Each wheel axle of a small crawler carries a gear that links it to the other axle on its side. Datum: the gear's inner end face; distances run outward.

- Axle: 12 mm, with a 4 mm wide key that stands 1.5 proud and reaches to 9.5.
- The next gear has 24 teeth, module 1.5, 20 degrees. It fills 0 to 8, and its axis is 33 away.
- A spacer ring of 14.8 diameter bears on the gear at 10. The hull's wall stands at 11.5.
- A cover lies 18.5 below the axis.
- Peak torque is 5.6 N m, when one axle does all the pulling, at 53 rpm and in both directions.
- The train runs greased in a dry hull. The gear must slide off the axle.
- 100 a year.

Centre distance and module call for 20 teeth, 33 across the tips, which clears the cover by 2 mm. The teeth are 8 wide, like the next gear's. At 5.6 N m the tooth force is 5.6 / 0.015 = 373 N, about 97 MPa at the root. C45 carries that, and hardening lets the flanks last in a train that reverses often.

The key reaches past the teeth, so a hub 2 mm long and 20 in diameter covers it and meets the spacer at 10. It leaves 1.5 mm to the wall. The keyway is 1.8 deep, which gives the key 0.3 mm of room on top, so the bore alone centres the gear.

The blank is turned, the keyway broached and the teeth hobbed. Hardening moves the bore a little, so it is ground afterwards.

The part in build123d (millimetres):

```python
"""Axle gear."""

from math import acos, cos, degrees, pi, radians, sin, tan
from build123d import *

KEY_W = 4
KEY_IN_HUB = 1.8
LEAD_IN = 0.4
AXLE_D = 12
MODULE = 1.5
AXLE_TEETH = 20
BACKLASH = 0.1
GEAR_W = 8
GEAR_HUB_L = 2
GEAR_HUB_D = 20
UP = (Align.CENTER, Align.CENTER, Align.MIN)
Z = Vector(0, 0, 1)


def polar(radius, angle):
    return radius * cos(radians(angle)), radius * sin(radians(angle))


def half_section(*points):
    """Half of a round piece's section, from (radius, z) corners."""
    with BuildSketch(Plane.XZ) as section:
        with BuildLine():
            Polyline(*points, close=True)
        make_face()
    return section.sketch


def cut_round(places, *profile):
    """Takes a round hollow, given as (radius, z) from its mouth down, out of the piece at each place."""
    tool = Solid.revolve(half_section((0, 0), *profile).face(), 360, Axis.Z)
    with Locations(*places):
        add(tool, mode=Mode.SUBTRACT)


def bored(places, d, depth):
    """A seat with a lead-in and a flat shoulder."""
    cut_round(places, (d / 2 + LEAD_IN, 0), (d / 2, -LEAD_IN), (d / 2, -depth), (0, -depth))


def flank(module, teeth, backlash):
    """Points of an involute tooth's flank from root to tip, as (radius, degrees from the tooth's middle)."""
    pitch, pressure = module * teeth / 2, radians(20)
    base, root, tip = pitch * cos(pressure), pitch - 1.25 * module, pitch + module
    half = (pi * module / 2 - backlash) / (2 * pitch) + tan(pressure) - pressure
    low = max(base, root + 0.1 * module)
    rolls = [(r, acos(min(base / r, 1))) for r in (root, low, (low + pitch) / 2, pitch, (pitch + tip) / 2, tip)]
    return [(r, degrees(half - tan(a) + a)) for r, a in rolls]


def gear_outline(module, teeth, backlash, z=0):
    """A spur gear with a tooth on +x."""
    side, step = flank(module, teeth, backlash), 360 / teeth
    rise, fall = [polar(r, -a) for r, a in side], [polar(r, a) for r, a in side]
    with BuildLine() as tooth:
        for points in (rise, fall):
            Line(*points[:2])
            ThreePointArc(*points[1:4])
            ThreePointArc(*points[3:])
        ThreePointArc(rise[-1], (side[-1][0], 0), fall[-1])
        ThreePointArc(fall[0], polar(side[0][0], step / 2), polar(side[0][0], step - side[0][1]))
    return Pos(0, 0, z) * Face(Wire([edge.rotate(Axis.Z, k * step) for k in range(teeth) for edge in tooth.edges()]))


def hub_keyway(length):
    Box(AXLE_D / 2 + KEY_IN_HUB, KEY_W, 2 * length, align=(Align.MIN, Align.CENTER, Align.CENTER), mode=Mode.SUBTRACT)


bore = AXLE_D

with BuildPart() as gear:
    extrude(gear_outline(MODULE, AXLE_TEETH, BACKLASH), amount=GEAR_W, dir=Z)
    Cylinder(GEAR_HUB_D / 2, GEAR_W + GEAR_HUB_L, align=UP)
    bored([Pos(0, 0, GEAR_W + GEAR_HUB_L)], bore, GEAR_W + GEAR_HUB_L)
    hub_keyway(GEAR_W + GEAR_HUB_L)

result = gear.part
```
